- Closes the end of a spool's chamber in a hand-worn motor unit, carries the spool's outer bearing and forms half of its end stop.
- Datum: the dock's end face, on the spool's axis.
- Dock: PA12, 22 mm square with 2.5 mm corners; chamber bore 15.4 mm. Pilot holes for two 1.8 mm countersunk screws at (7.2, 7.2) and (-7.2, -7.2).
- A leather wrap round the dock, 22 mm square inside with 2.5 mm corners, stands 1 mm past the datum; this part sits within it.
- The spool's face lies 3.0 mm inside the datum and needs 0.2 mm of end play. Its 3 mm pin reaches 0.8 mm outside the datum.
- Bush: 3 x 6 x 4 mm, pressed in; side load up to 60 N.
- Stop: a 2 mm ball at 5 mm radius, half in a 315 degree race in the spool. Total travel must be 630 degrees, at up to 0.46 N m.
- This end is seen, and carries a 5 x 10 mm badge.
- Yearly need: 200.

Bearing seat and stop race must be true to each other, so one milled piece holds both. Aluminium 6061-T6 is light and polishes well for the visible end.

The plate is 21.8 mm square and 2.5 mm thick. A 15.2 mm spigot centres it in the chamber. Its 2.8 mm length leaves the 0.2 mm of end play.

The bush seat is 6 mm across and 4 mm deep from the spigot's face. That leaves 1.3 mm of metal behind it and 0.4 mm beyond the spool's pin.

The race covers 315 degrees, which with the spool's own makes 630. Its ends are spherical at 1.05 mm radius, so the ball comes to bear on a surface and not on an edge alone: 0.46 N m / 5 mm = 92 N. Over the 1.4 mm² that the ball shows to the race's end this is 67 MPa, but the ball is 0.05 mm smaller in radius and its centre lies 0.1 mm outside the spigot's face, so it first touches at the race's rim. Even on a whole patch, about 0.3 mm in radius, the pressure would peak at over 500 MPa by Hertz's formula, and 6061-T6, with its yield of 276 MPa, begins to give at about 440 MPa. Less than a third of that patch lies on the race: 92 N / 0.077 mm² = 1200 MPa, past the 770 MPa (2.8 times yield) at which a dent grows freely. So the race's end beds in, by about 0.01 mm or 0.1 degree of travel. There the stop holds: the dent is then 0.57 mm in radius, and the 0.39 mm² of it that lies on the race bears 92 N / 0.39 mm² = 236 MPa, less than yield.

A raised rim, 0.8 mm high, frames the badge.

The part in CadQuery (millimetres):

```python
"""Front fitting."""

import cadquery as cq

SPOOL_RANGE = (-90, 540)
CASE_R = 2.5
DOCK_TO = 75
EDGE_BREAK = 0.3
MOTOR_FACE = 51
COUPLING_AT = MOTOR_FACE + 1.3
COUPLING_HUB = (5.6, 2)
COUPLING_DISC = 2.2
DOG_CLEAR = 0.4
JOURNAL_L = 7.3
GROOVE_W = 2
MID_FLANGE = 1.5
END_FLANGE = 0.8
COLLAR_D = 15
COLLAR_T = 1.5
END_PLAY = 0.2
BALL_D, RACE_R, RACE_PLAY = 2, 5, 0.05  # the spool's end stop: a ball that lies half in a race of the spool and half in one of the front fitting
COUPLING_ROOT = COUPLING_HUB[1] + COUPLING_DISC
SPOOL_AT = COUPLING_AT + COUPLING_ROOT + DOG_CLEAR
COLLAR_AT = JOURNAL_L + 2 * GROOVE_W + MID_FLANGE + END_FLANGE
DRUM_END = COLLAR_AT + COLLAR_T
CHAMBER_D = COLLAR_D + 0.4
PIN_BUSH = 6
BUSH_L = 4
CORNER_AT = 7.2
FITTING_W, FITTING_T, FITTING_BEVEL = 21.8, 2.5, 1
FRONT_SPIGOT = DOCK_TO - (SPOOL_AT + DRUM_END + END_PLAY)
FRONT_SPIGOT_D, FITTING_HOLE = CHAMBER_D - 0.2, 2
BADGE_L, BADGE_W, BADGE_R, BADGE_H, BADGE_RIM = 13, 8, 3.2, 0.8, 1.5
CAP_SCREW = (1.8, 7, 3.4, 1.4)
CORNERS = [(CORNER_AT, CORNER_AT), (-CORNER_AT, -CORNER_AT)]


def fitting_plate():
    """The bevelled plate with its two screw holes: its back lies on the dock's end face, Z = 0, and its outer face on Z = FITTING_T."""
    return (
        cq.Workplane("XY")
        .rect(FITTING_W, FITTING_W)
        .extrude(FITTING_T)
        .edges("|Z")
        .fillet(CASE_R)
        .faces(">Z")
        .edges()
        .chamfer(FITTING_BEVEL)
        .faces(">Z")
        .workplane(origin=(0, 0, FITTING_T))
        .pushPoints(CORNERS)
        .cskHole(FITTING_HOLE, CAP_SCREW[2], 90)
    )


def race_ends(piece):
    """Between which angles the stop ball can run in the "spool" or the "fitting": each race gives half of the spool's travel."""
    return sorted(end / 2 * (1 if piece == "spool" else -1) for end in SPOOL_RANGE)


def race(piece, z):
    start, end = race_ends(piece)
    radius = BALL_D / 2 + RACE_PLAY
    way = (
        cq.Workplane("XZ")
        .moveTo(RACE_R, z)
        .circle(radius)
        .revolve(end - start, (0, 0, 0), (0, 1, 0))
        .rotate((0, 0, 0), (0, 0, 1), start)
    )
    for angle, outward in ((start, -1), (end, 1)):
        cap = (
            cq.Workplane(cq.Plane(origin=(RACE_R, 0, z), xDir=(0, 0, -1), normal=(0, outward, 0)))
            .sphere(radius, angle1=0, angle2=90)
            .rotate((0, 0, 0), (0, 0, 1), angle)
        )
        way = way.union(cap)
    return way


plate, stop = fitting_plate(), race("fitting", -FRONT_SPIGOT - END_PLAY / 2)

badge_inside = (
    cq.Workplane("XY", origin=(0, 0, FITTING_T))
    .rect(BADGE_W - 2 * BADGE_RIM, BADGE_L - 2 * BADGE_RIM)
    .extrude(BADGE_H)
    .edges("|Z")
    .fillet(BADGE_R - BADGE_RIM)
)
badge = (
    cq.Workplane("XY", origin=(0, 0, FITTING_T))
    .rect(BADGE_W, BADGE_L)
    .extrude(BADGE_H)
    .edges("|Z")
    .fillet(BADGE_R)
    .cut(badge_inside)
)
spigot = cq.Workplane("XY").circle(FRONT_SPIGOT_D / 2).extrude(-FRONT_SPIGOT)
bush_seat = cq.Workplane("XY", origin=(0, 0, -FRONT_SPIGOT)).circle(PIN_BUSH / 2).extrude(BUSH_L)

fitting = (
    plate.union(badge)
    .union(spigot)
    .cut(bush_seat)
    .faces("<Z")
    .edges()
    .chamfer(EDGE_BREAK)
    .cut(stop)
)

result = fitting
```
